Seen from the front, a toy robot's neck stem enters a hole in the trunk's roof. This orange trim dresses that joint.

Datum: the stem's axis at roof level; y runs backward.
- The stem is 6.0 mm across and doesn't move.
- The trunk is split at y = 0. The piece belongs to the white ABS front shell, which must still lift off forwards.
- The roof falls about 0.45 mm over the first 8 mm forward.
- The head's underside is 2.2 mm above the roof when level. The head nods 8 degrees forward about a point 8.2 mm above the datum, and must not touch the piece.
- No load but fingers. Indoor use.
- 50,000 a year.

A full ring would tie the two trunk shells together, so this is a half ring that ends 0.1 mm short of the split. Its outer edge is a 12 mm circle set 2.2 mm forward of the stem. That makes it broadest in front, where it shows, and it reaches 8.2 mm ahead.

The nodding head decides the height. At 8 degrees, a flat underside above the front edge comes down to 8.2 − (6 + 8.2 sin 8°) / cos 8° = 1.0 mm over the roof. A flat top at 1.0 mm would touch the head at full nod, so the top is at 0.7 mm. That leaves 0.3 mm under the nodded head. The first mouldings must still show whether it rubs.

The bore is 6.2 mm, so 0.1 mm is left round the stem. The underside follows the roof, and the piece grows from 0.7 mm thick at the split to about 1.1 mm in front. It is injection moulded in orange ABS and cemented to the front shell.

The model, in FreeCAD:

```python
"""Neck collar. A half ring on top of the chest, the trunk's front shell.

The origin is on the stem's axis, 22.3 mm below the roof; y runs backward and z up.
"""

import math
import FreeCAD as App
import Part
from FreeCAD import Vector

PLAY = 0.1  # round the stem, and from the ends of the half ring to the split
NECK_COLLAR_D, NECK_COLLAR_T, NECK_COLLAR_Y = 12, 0.7, -2.2  # the top stays 0.3 under the nodded head
NECK_D = 6
TRUNK_RIM = [(0, 21.5, -25, 22.3), (8, 21.3, -24.8, 22.1)]  # depth, half width, bottom, top
CHEST_ROWS = [*TRUNK_RIM, (17.5, 19, -20, 21.5), (25.5, 11.5, -14, 10.5), (26.3, 4.5, -4, 4.5)]


def blend(rows, t):
    """The row at t (0 to 1) on the cubic B-spline that has these rows as its control polygon."""
    spans = len(rows) - 3
    knots = [0] * 3 + [k / spans for k in range(spans + 1)] + [1] * 3
    first = min(int(t * spans), spans - 1)
    work = [list(row) for row in rows[first:first + 4]]
    for level in (1, 2, 3):
        for j in range(3, level - 1, -1):
            a = (t - knots[first + j]) / (knots[first + j + 4 - level] - knots[first + j])
            work[j] = [p + a * (q - p) for p, q in zip(work[j - 1], work[j])]
    return work[3]


class Skin:
    """Half a sculpted body, which narrows from its parting plane to a small flat.

    axes names u, v and the height h ("yzx": sections in y and z, rising along x; way -1: along -x).
    rows (h, u0, u1, v0, v1) are the control polygon of its sections. mid: where a section is widest, as shares of
    u and v. full: how square its four quarters are (2 an ellipse), from +u +v anticlockwise; tip: the same at the flat.
    """

    def __init__(self, axes, rows, mid, full, tip, way=1, start=-1.3):
        self.axes, self.rows, self.mid, self.full, self.tip, self.way = ["xyz".index(a) for a in axes], rows, mid, full, tip, way
        self.start = start  # the angle at which each section begins
        h, _, _, _, _, um, vm, _ = self.section(0)
        self.centre = self.point(um, vm, h + 1)

    def point(self, *uvh):
        return Vector(*(uvh[self.axes.index(k)] * (self.way if k == self.axes[2] else 1) for k in range(3)))

    def section(self, t):
        h, u0, u1, v0, v1 = blend(self.rows, t)
        return h, u0, u1, v0, v1, u0 + (u1 - u0) * self.mid[0], v0 + (v1 - v0) * self.mid[1], t * t

    def fullness(self, a, b, share):
        quarter = self.full[(0 if a > 0 else 1) if b > 0 else (3 if a > 0 else 2)]
        return quarter + (self.tip - quarter) * share

    def spot(self, t, angle):
        h, u0, u1, v0, v1, um, vm, share = self.section(t)
        a, b = math.cos(angle), math.sin(angle)
        n = self.fullness(a, b, share)
        r = (abs(a) ** n + abs(b) ** n) ** (-1 / n)
        return self.point(um + r * a * (u1 - um if a > 0 else um - u0), vm + r * b * (v1 - vm if b > 0 else vm - v0), h)

    def ring(self, t, inset, count=40):
        """Evenly spaced points of one section, moved in square to the skin."""
        angles = [2 * math.pi * k / 160 + self.start for k in range(161)]
        fine = [self.spot(t, angle) for angle in angles]
        run, up, points = [0.0], self.point(0, 0, 1), []
        for p, q in zip(fine, fine[1:]):
            run.append(run[-1] + (q - p).Length)
        for s in (run[-1] * k / count for k in range(count)):
            k = sum(r <= s for r in run) - 1
            angle = angles[k] + (angles[k + 1] - angles[k]) * (s - run[k]) / (run[k + 1] - run[k])
            p = self.spot(t, angle)
            around = self.spot(t, angle + 0.01) - self.spot(t, angle - 0.01)
            rise = self.spot(min(t + 0.01, 1), angle) - self.spot(max(t - 0.01, 0), angle)
            out = around.cross(rise)
            out.normalize()
            if out.dot(p - self.centre) <= 0:
                out = out * -1
            if t == 0:
                out = out - up * out.dot(up)
            elif t == 1:
                out = up
            points.append(p - out * inset)
        return points

    def solid(self, inset=0.0):
        """The body, or with inset the room inside a wall of that thickness."""
        rings = [self.ring(k / 18, inset) for k in range(19)]
        return Part.makeLoft([closed_curve(ring) for ring in rings], True, False, False, 8)


def closed_curve(points):
    curve = Part.BSplineCurve()
    curve.interpolate(Points=points, PeriodicFlag=True, Parameters=[float(k) for k in range(len(points) + 1)])
    return Part.Wire([curve.toShape()])


def symmetric(rows):
    return [(h, -half, half, v0, v1) for h, half, v0, v1 in rows]


CHEST = Skin("xzy", symmetric(CHEST_ROWS), (0.5, 0.63), (3.1, 3.1, 2.3, 2.3), 3, -1)

top = TRUNK_RIM[0][3]
height = 1 + NECK_COLLAR_T
collar = Part.makeCylinder(NECK_COLLAR_D / 2, height, Vector(0, NECK_COLLAR_Y, top - 1))
collar = collar.cut(Part.makeCylinder(NECK_D / 2 + PLAY, height, Vector(0, 0, top - 1)))
collar = collar.cut(Part.makeBox(20, 10, height, Vector(-10, -PLAY, top - 1))).removeSplitter()
collar = collar.cut(CHEST.solid(-0.02)).removeSplitter()

result = collar
Part.show(result)
```
